- Two servo motors sit in the hollow wrist of a robot arm, each put in from the side through a window. This part carries one of them; 600 a year.
- Datum: the motor's axis. The belt runs lengthwise.
- The window is 88 mm high and longer than the motor. Above and below it are machined aluminium lands with M6 threads at ±28 mm lengthwise and ±52 mm in height.
- Clear flat room round the motor's axis: 94 mm lengthwise, 130 mm high.
- The motor's flange is 80 mm square and 10 mm thick, with a 70 mm pilot 3 mm high and four 5.5 mm holes on a 90 mm circle at 45°. The flange hangs inside the window, behind this part.
- The belt needs 4 mm of adjustment lengthwise and pulls with about 380 N at peak.
- The motor must come out again from the same side.

The motor's flange is smaller than the window, so something has to bridge the window and hang the motor behind it. A flat plate does that: 124 mm high to reach both lands, and 86 mm long. With 2 mm of travel each way it sweeps 90 mm of the 94 mm available.

The slots run lengthwise, 10.6 × 6.6 mm, one over each thread. All four screws are reached from outside, so the motor comes out with its plate. Hardened washers spread their heads over the slots, and friction holds the belt's 380 N with ease.

A 70.4 mm hole centres the motor on its pilot. The motor's screws come from behind into M5 threads in the plate. 6 mm of steel gives those threads 1.2 diameters, which is why the plate isn't aluminium.

The outline, hole and slots are laser cut from S235. The threads are made in a jig, and the plate is tumbled and zinc plated.

The model, in build123d:

```python
"""Wrist motor plate."""

from dataclasses import dataclass, replace
from math import cos, radians, sin
from build123d import *

def frame(on, x=0, y=0, z=0, flip=False, spin=0, way=Plane.XY):
    """A frame at x, y, z of another: laid along way, turned over, and spun about its own z."""
    return Plane(on.location * Pos(x, y, z) * way.location * Rot(0, 180 * flip, 0) * Rot(0, 0, spin))


LEAD = 0.5  # lead-in chamfer of seats and spigots
PITCH = {3: 0.5, 4: 0.7, 5: 0.8, 6: 1, 8: 1.25, 10: 1.5, 12: 1.75, 16: 2}
CLEARANCE = {3: 3.4, 4: 4.5, 5: 5.5, 6: 6.6, 8: 9, 10: 11, 12: 13.5, 16: 17.5}  # ISO 273, medium
PLATE_THICK = 6


@dataclass(frozen=True)
class Motor:
    """A servo motor: its flange's face on z = 0, the shaft along +z."""
    square: float
    flange: float
    pilot: float
    circle: float
    screw: int
    shaft: float
    shaft_long: float
    end_screw: int
    key_long: float
    stator: float  # lengths back from the flange's face
    brake: float
    encoder: float

    @property
    def holes(self):
        return ring(self.circle / 2, 4, 45)


MOTOR_80 = Motor(80, 10, 70, 90, 5, 19, 28, 6, 18, 100, 138, 163)


def polar(r, angle):
    return r * cos(radians(angle)), r * sin(radians(angle))


def ring(r, count, first=0):
    return [polar(r, first + 360 * k / count) for k in range(count)]


def corners(wide, high, x=0, y=0):
    return [(x + a * wide / 2, y + b * high / 2) for a, b in ((1, 1), (-1, 1), (-1, -1), (1, -1))]


CENTRE = [(0, 0)]


@dataclass(frozen=True)
class Cut:
    """One machined feature. Its place lies in the middle of its mouth, with z out of the metal."""
    kind: str  # drill, ream, tap, counterbore, bore, seat, pocket or flute
    place: Location
    d: float  # a pocket's corner diameter
    depth: float
    core: float = 0  # what a ring-shaped cut leaves standing
    size: tuple = ()
    pitch: float = 0
    through: bool = False
    flanks: tuple = ()  # the sides of a pocket, along its y, that are finished to a fit

    @property
    def drill_depth(self):
        return self.depth + (0 if self.through else 3 * self.pitch)

    @property
    def lead(self):
        """The large seats take O-rings, which want a longer lead-in."""
        return LEAD * (2 if self.d > 120 else 1)

    def solid(self):
        r, inner = self.d / 2, self.core / 2
        if self.kind == "pocket":
            return self.place * Solid.extrude(rounded(*self.size, r).face(), (0, 0, -self.depth))
        if self.kind == "flute":  # a ball mill's track along x, as far as the pocket that it ends in
            section = Plane.YZ * (rounded(self.d, 2 * self.depth, r) & rounded(2 * self.d, 2 * self.depth, at=[(0, -self.depth)]))
            return self.place * Solid.extrude(section.face(), (self.size[0], 0, 0))
        wall = [(r + self.lead, 0), (r, -self.lead)] if self.kind == "seat" else [(r, 0)]
        wall.append((r, -self.depth))
        if self.drill_depth > self.depth:
            wall += [(r - self.pitch / 2, -self.depth), (r - self.pitch / 2, -self.drill_depth)]
        point = 0.3 * self.d * (self.kind in ("drill", "ream") and not self.through)
        section = Wire.make_polygon([(x, 0, z) for x, z in [(inner, 0), *wall, (inner, wall[-1][1] - point)]])
        return self.place * Solid.revolve(Face(section), 360, Axis.Z)


def cuts(kind, on, d, mouth, floor, at=CENTRE, **more):
    """Like features at the points of a frame, each from one height in it to another."""
    return [Cut(kind, frame(on, x, y, mouth, flip=floor > mouth).location, d, abs(mouth - floor), **more) for x, y in at]


def tapped(on, d, mouth, floor, at=CENTRE, through=False):
    return cuts("tap", on, d, mouth, floor, at, pitch=PITCH[d], through=through)


def local(features, on):
    """The features in the coordinates of the piece that stands on that frame."""
    return [replace(c, place=on.location.inverse() * c.place) for c in features]


SLOTS_WRIST = corners(56, 104)


def rounded(wide, high, r=0, at=CENTRE):
    with BuildSketch() as sketch:
        with Locations(*at):
            if not r:
                Rectangle(wide, high)
            elif 2 * r < min(wide, high):
                RectangleRounded(wide, high, r)
            else:
                SlotOverall(max(wide, high), 2 * r, rotation=90 * (high > wide))
    return sketch.sketch


def discs(d, at=CENTRE, bore=0):
    with BuildSketch() as sketch:
        with Locations(*at):
            Circle(d / 2)
            if bore:
                Circle(bore / 2, mode=Mode.SUBTRACT)
    return sketch.sketch


def slabs(sketch, z0, z1, draft=0, on=Plane.XY, edge=0):
    """The sketch extruded from one height of a frame to another, narrowing by the draft, with the far edge rounded."""
    way, solids = (0, 0, abs(z1 - z0)), []
    for face in sketch.faces():
        solid = Solid.extrude(face, way)
        if draft:
            solid = solid.draft(solid.faces().sort_by(Axis.Z)[1:-1], Plane.XY, draft)
        if edge:
            solid = solid.fillet(edge, solid.faces().sort_by(Axis.Z)[-1].edges())
        solids.append(on.location * Pos(0, 0, z0) * (solid if z1 > z0 else solid.mirror(Plane.XY)))
    return solids


def pad(sketch, z0, z1, draft=0, on=Plane.XY, edge=0):
    add(slabs(sketch, z0, z1, draft, on, edge))


def recess(sketch, z0, z1, draft=0, on=Plane.XY, edge=0):
    add(slabs(sketch, z0, z1, draft, on, edge), mode=Mode.SUBTRACT)


def machine(features, on=Plane.XY):
    """Takes the features out of the piece that stands on that frame."""
    for kind in ("pocket", "flute", "bore", "seat", "counterbore", "drill", "ream", "tap"):
        if tools := [c.solid() for c in local(features, on) if c.kind == kind]:
            add(tools, mode=Mode.SUBTRACT)


def plate(shape, thick, *holes, features=()):
    with BuildPart() as part:
        pad(shape, 0, thick)
        for hole in holes:
            recess(hole, 0, thick)
        machine(features)
    return part.part


MOTOR_PLATE_CUTS = tapped(Plane.XY, MOTOR_80.screw, PLATE_THICK, 0, MOTOR_80.holes, through=True)
BELT_TAKE_UP = 4  # travel in the motor plates' slots

slots = rounded(CLEARANCE[6] + BELT_TAKE_UP, CLEARANCE[6], CLEARANCE[6] / 2, SLOTS_WRIST)

result = plate(rounded(86, 124, 8), PLATE_THICK, discs(MOTOR_80.pilot + 0.4), slots, features=MOTOR_PLATE_CUTS)
```
